The base of a floor-standing welding robot is open underneath, and this part closes it. It is also the floor on which a slack loop of six hoses and cables, about 2 kg in all, slides in grease while the robot swivels 170° each way. The base offers a flat seat 10 mm above the factory floor, inside a round recess 338 mm across, with five M4 threads evenly spaced on a 320 mm circle, the first 36° from straight ahead. Everything must stay clear of the factory floor, and water from a leaking hose must not collect in the base. 150 are needed a year.

The load is small, so a flat disc does the job. It is laser cut from 2 mm DC01 sheet, which needs no tools at 150 a year, and painted against damp from the floor.

At 336 mm across it drops into the 338 mm recess with 1 mm to spare all round. Five 4.5 mm holes match the threads. The sheet lies from 8 to 10 mm above the floor; M4 button heads are 2.2 mm high, so 5.8 mm stays free beneath them.

The upper face has no ribs or folds, because the lines must slide over it without catching. An 8 mm hole in the middle lets a leak run out, where it shows on the floor.

The part in CadQuery (millimetres):

```python
"""Bottom plate. z = 0 is its underside, 8 mm above the factory floor; z points up and x straight ahead."""

import math
import cadquery as cq


def polar(r, angle, centre=(0, 0)):
    return centre[0] + r * math.cos(math.radians(angle)), centre[1] + r * math.sin(math.radians(angle))


def ring(circle, count, start=0, centre=(0, 0)):
    return [polar(circle / 2, start + 360 * k / count, centre) for k in range(count)]


AXIS = (0, 0)
CLEAR = {3: 3.4, 4: 4.5, 5: 5.5, 6: 6.6, 8: 9, 10: 11}
BOTTOM_T = 2
BOTTOM_D, BOTTOM_SCREWS = 336, ring(320, 5, 36)

# the swivel's slack loop slides on it, in grease; a leak drains through its middle
result = (
    cq.Workplane("XY")
    .circle(BOTTOM_D / 2)
    .extrude(BOTTOM_T)
    .pushPoints(BOTTOM_SCREWS)
    .circle(CLEAR[4] / 2)
    .cutThruAll()
    .pushPoints([AXIS])
    .circle(8 / 2)
    .cutThruAll()
)
```
